A hollow shaft in a robot's wrist passes up to 45 N m at 2,200 rpm from a long drive shaft to a bevel pinion. Distances run back from the wrist centre. The pinion has a 35 mm bore with an 8 mm keyway, and its back lies at 78 mm, with a 1 mm shim behind. The shaft turns in ball bearings of 35 x 62 mm at 79 to 93 and 45 x 58 mm at 165 to 172. A 17 mm shaft turns inside it, in a 23 mm needle bearing just behind a thrust washer that ends at 46, and a 26 mm ball bearing at 155 to 160. The drive shaft's end, at 204, is a male spline of 33 teeth, module 1, that must slide out when the wrist is removed. The space is greased and ends at 226. 60 a year.

Everything lies on one axis, so the part is a stepped tube, 180 mm long, turned from 42CrMo4 that is heat treated as sold. The bearing seats are ground.

The outside grows toward the rear: 35 mm for pinion and front bearing, a 42 mm shoulder, 45 mm for the rear bearing, then 49 mm round the spline. Both bearings are pressed on from the front, each against its shoulder. The bore is 22 mm in the middle, clear of the inner shaft, and opens at both ends for its bearings.

The internal spline is cut from the rear into a relief groove, so the tool runs out freely. The drive shaft engages it by 22 mm and slides out when the wrist is removed.

The pinion's key carries 45 / 0.0175 = 2.6 kN. Its keyway overlaps the needle bearing's seat and leaves only 2 mm of wall there, the thinnest place in the shaft.

CAD program (build123d, mm):

```python
"""Bevel shaft."""

import math
from typing import NamedTuple
from build123d import *

PLAY, TIGHT, SLIDE = 0.04, 0.03, 0.02  # of a pilot in its seat, of a press fit, of a bearing's outer ring that slides in its seat
CUT = Mode.SUBTRACT


def facing(way, x=0, y=0, z=0):
    """A work plane that looks along an axis; on the four upright ones, v is up."""
    normal, across = {"+X": ((1, 0, 0), (0, 1, 0)), "-X": ((-1, 0, 0), (0, -1, 0)), "+Y": ((0, 1, 0), (-1, 0, 0)),
                      "-Y": ((0, -1, 0), (1, 0, 0)), "+Z": ((0, 0, 1), (1, 0, 0)), "-Z": ((0, 0, -1), (1, 0, 0))}[way]
    return Plane(origin=(x, y, z), x_dir=across, z_dir=normal)


def polar(r, angle):
    return r * math.cos(math.radians(angle)), r * math.sin(math.radians(angle))


FLOOR = facing("+Z")


def outline(points):
    """A polygon; a third number rounds that corner."""
    face = Face(Wire.make_polygon([p[:2] for p in points]))
    for u, v, radius in (p for p in points if len(p) > 2):
        face = face.fillet_2d(radius, [min(face.vertices(), key=lambda corner: math.dist((corner.X, corner.Y), (u, v)))])
    return face


def box(u0, u1, v0, v1, radius=0):
    return outline([(u, v, radius) if radius else (u, v) for u, v in ((u0, v0), (u1, v0), (u1, v1), (u0, v1))])


def oval(length, width, u=0, v=0):
    with BuildSketch(mode=Mode.PRIVATE) as sketch:
        with Locations((u, v)):
            SlotOverall(length, width)
    return sketch.sketch.face()


def slab(at, shape, a, b, edge=0, mode=Mode.ADD):
    """A sketch extruded from a to b along the plane's normal, its rims rounded by edge."""
    with BuildPart(mode=Mode.PRIVATE) as plate:
        extrude(at.offset(a) * shape, amount=b - a, dir=at.z_dir)
        if edge:
            ends = plate.faces().sort_by(Axis(at.origin, at.z_dir))
            fillet(ends[0].edges() + ends[-1].edges(), edge)
    add(plate.part, mode=mode)


def turned(at, profile, mode=Mode.ADD):
    """A profile of (radius, height) revolved about the plane's normal."""
    revolve(Plane(origin=at.origin, x_dir=at.x_dir, z_dir=-at.y_dir) * outline(profile), Axis(at.origin, at.z_dir), mode=mode)


def disc(at, d, a, b, mode=Mode.ADD):
    turned(at, [(0, a), (d / 2, a), (d / 2, b), (0, b)], mode)


def ring(bore, d, a, b):
    return [(bore / 2, a), (d / 2, a), (d / 2, b), (bore / 2, b)]


def seated(d):
    """The radius of a bore that is pressed onto a shaft."""
    return (d - TIGHT) / 2


def sliding(d):
    """The radius of a bore in which a bearing's outer ring slides."""
    return (d + SLIDE) / 2


def chamfered(profile, size):
    """A turned profile with its square outside corners broken."""
    turn = lambda a, b, c: (b[0] - a[0]) * (c[1] - b[1]) - (b[1] - a[1]) * (c[0] - b[0])
    points = []
    for a, b, c in zip(profile[-1:] + profile, profile, profile[1:] + profile[:1]):
        back, on = math.dist(a, b), math.dist(b, c)
        if b[0] > 0 and turn(a, b, c) > 0.99 * back * on and min(back, on) > 2.2 * size:
            points += [(b[0] + (p[0] - b[0]) * size / far, b[1] + (p[1] - b[1]) * size / far) for p, far in ((a, back), (c, on))]
        else:
            points.append(b)
    return points


class Groove(NamedTuple):
    """A turned groove about z, by the diameter of its floor."""
    d: float
    start: float
    width: float

    def inside(self):
        disc(FLOOR, self.d, self.start, self.start + self.width, CUT)

    def outside(self):
        turned(FLOOR, ring(self.d, 2 * self.d, self.start, self.start + self.width), CUT)


class Key(NamedTuple):
    """DIN 6885 A: width, height, length, depth in the shaft. It lies on the shaft's +x side."""
    w: float
    h: float
    length: float
    sunk: float

    def top(self, d):
        return d / 2 - self.sunk + self.h + 0.3

    def place(self, d, z):
        return Plane(origin=(d / 2 - self.sunk, 0, z), x_dir=(0, 0, 1), z_dir=(1, 0, 0))

    def in_shaft(self, d, z, mode=CUT):
        slab(self.place(d, z), oval(self.length, self.w), 0, self.h, mode=mode)

    def in_hub(self, d, a, b):
        slab(FLOOR, box(0, self.top(d), -self.w / 2, self.w / 2), a, b, mode=CUT)


KEY_5 = Key(5, 5, 16, 3)
LONG_KEY = Key(5, 5, 28, 3)
KEY_8 = Key(8, 7, 20, 4)
PRESSURE, BACKLASH = 20, 0.2


def half_tooth(teeth, module, r, backlash=BACKLASH):
    """Half the angle that an involute tooth spans at radius r."""
    involute, pitch = lambda a: math.tan(a) - a, teeth * module / 2
    base = pitch * math.cos(math.radians(PRESSURE))
    return (math.pi * module - backlash) / (4 * pitch) + involute(math.radians(PRESSURE)) - involute(math.acos(min(base / r, 1)))


def toothed(teeth, module, backlash=BACKLASH, root=-1.25, top=1):
    """The outline of a spur gear or spline, its root and top in modules from the pitch circle; a tooth stands on +x."""
    pitch = teeth * module / 2
    radii = [pitch + module * h for h in (root, -0.9, -0.5, 0.25, top)]
    flank = lambda k, side: [polar(r, 360 * k / teeth + side * math.degrees(half_tooth(teeth, module, r, backlash))) for r in radii]
    edges = []
    for k in range(teeth):
        up, down = flank(k, -1), flank(k, 1)
        for points in (up, down):
            edges += [Edge.make_line(points[0], points[2]) if teeth < 30 else Edge.make_three_point_arc(*points[:3]), Edge.make_three_point_arc(*points[2:])]
        edges += [Edge.make_three_point_arc(up[-1], polar(radii[-1], 360 * k / teeth), down[-1]), Edge.make_line(down[0], flank(k + 1, -1)[0])]
    return Face(Wire(edges))


class Bearing(NamedTuple):
    name: str
    bore: float
    d: float
    width: float
    grams: int
    cup: float = 0  # width of a taper bearing's outer ring


B6007 = Bearing("ball bearing 6007-2RS", 35, 62, 14, 155)
B61703 = Bearing("ball bearing 61703-2RS", 17, 23, 4, 4)
B61707 = Bearing("ball bearing 61707-2RS", 35, 44, 5, 15)
B61803 = Bearing("ball bearing 61803-2RS", 17, 26, 5, 8)
B61807 = Bearing("ball bearing 61807-2RS", 35, 47, 7, 29)
B61809 = Bearing("ball bearing 61809-2RS", 45, 58, 7, 40)
NEEDLE = Bearing("needle bearing HK1712", 17, 23, 12, 12)
THRUST = Bearing("needle thrust bearing AXK1730 with two washers AS1730", 17, 30, 4, 11)
INNER_SEAL = Bearing("rotary shaft seal NBR", 17, 27, 6, 4)
SHIM = 1  # made up from DIN 988 rings of 0.1 to 1 when the bearings are set


class Bevel(NamedTuple):
    """A bevel gear about z, its cone's apex at the origin, its hub's back at `back`."""
    teeth: int
    mate: int
    face: float
    hub: float
    back: float
    bore: float
    key: Key

    @property
    def toe(self):
        """Its flat front face, two modules under the small end of its teeth."""
        cone = math.atan2(self.teeth, self.mate)
        far = self.teeth * BEVEL_MODULE / 2 / math.sin(cone)
        return (far - self.face) * (math.cos(cone) + 2 * BEVEL_MODULE / far * math.sin(cone))


BEVEL_MODULE = 2.5
J5_BEVEL_PINION = Bevel(28, 42, 16, 50, 78, 35, KEY_8)
MITRE = Bevel(20, 20, 10, 30, 42, 17, KEY_5)
GEAR_W = 20
J4_PLANE = -146
J6_PLANE = -198
MIDDLE_D = B6007.bore
OUTER_END = J4_PLANE + B6007.width
MIDDLE_END = J6_PLANE + GEAR_W - B61807.width
SPLINE_MODULE, SPLINE_L, SPLINE_PLAY, RELIEF = 1, 24, 0.08, PLAY
SEAL_SUNK, SEAL_TRACK = 1, 12  # under the end of the shaft that it sits in; the hardened length that its lip runs on
RUN_OUT = 12


class Shaft(NamedTuple):
    """A bar or a drawn tube, ground from a to b and relieved between its seats (diameter, from, to), with the middles of its keys and the teeth of its spline.
    One seal runs on it from `track` on, and the next shaft's sits in its rear end."""
    d: float
    bore: float
    a: float
    b: float
    seats: list
    key: Key
    keys: tuple
    track: float
    teeth: int = 0
    seal: Bearing = None

    @property
    def seal_seat(self):
        return self.seal.d, self.a, self.a + SEAL_SUNK + self.seal.width

    def spline(self):
        return toothed(self.teeth, SPLINE_MODULE, SPLINE_PLAY, top=1 - RELIEF / 2)

    def socket(self):
        return toothed(self.teeth, SPLINE_MODULE, 0, -1.1, 1.2)

    @property
    def socket_r(self):
        return (self.teeth / 2 - 1.1) * SPLINE_MODULE

    @property
    def neck(self):
        return Groove((self.teeth - 2.6) * SPLINE_MODULE, self.b - SPLINE_L - RUN_OUT, RUN_OUT)


MIDDLE_STEADY = 570
STEADY_WALL = 1.5
MIDDLE_SHAFT = Shaft(MIDDLE_D, B61703.d + 2 * STEADY_WALL, MIDDLE_END, 1316, [(MIDDLE_D, MIDDLE_END, OUTER_END + SEAL_TRACK), (MIDDLE_D, MIDDLE_STEADY - 4, MIDDLE_STEADY + B61707.width + 4)],
                     LONG_KEY, (-162,), OUTER_END + SEAL_SUNK, 33, INNER_SEAL)
SLEEVE_FLANGE = 226
BEVEL_START, BEVEL_BEARINGS, BEVEL_KEY = MITRE.back + THRUST.width, (J5_BEVEL_PINION.back + SHIM, 165), 62
BEVEL_SHOULDERS = (BEVEL_BEARINGS[0] + B6007.width, BEVEL_BEARINGS[1] + B61809.width)
MITRE_BEARING = 155
BEVEL_RELIEF = Groove(36, 196, 6)
BEVEL_SHAFT = chamfered([(seated(NEEDLE.d), BEVEL_START), (B6007.bore / 2, BEVEL_START), (B6007.bore / 2, BEVEL_SHOULDERS[0]), (21, BEVEL_SHOULDERS[0]), (21, BEVEL_BEARINGS[1] - 2),
                         (B61809.bore / 2, BEVEL_BEARINGS[1] - 2), (B61809.bore / 2, BEVEL_SHOULDERS[1]), (24.5, BEVEL_SHOULDERS[1]), (24.5, SLEEVE_FLANGE), (MIDDLE_SHAFT.socket_r, SLEEVE_FLANGE),
                         (MIDDLE_SHAFT.socket_r, BEVEL_RELIEF.start), (sliding(B61803.d), BEVEL_RELIEF.start), (sliding(B61803.d), MITRE_BEARING), (11, MITRE_BEARING),
                         (11, BEVEL_START + NEEDLE.width), (seated(NEEDLE.d), BEVEL_START + NEEDLE.width)], 0.5)

with BuildPart() as shaft:
    turned(FLOOR, BEVEL_SHAFT)
    BEVEL_RELIEF.inside()
    slab(FLOOR, MIDDLE_SHAFT.socket(), BEVEL_RELIEF.start, SLEEVE_FLANGE, mode=CUT)
    KEY_8.in_shaft(B6007.bore, BEVEL_KEY)

result = shaft.part
```
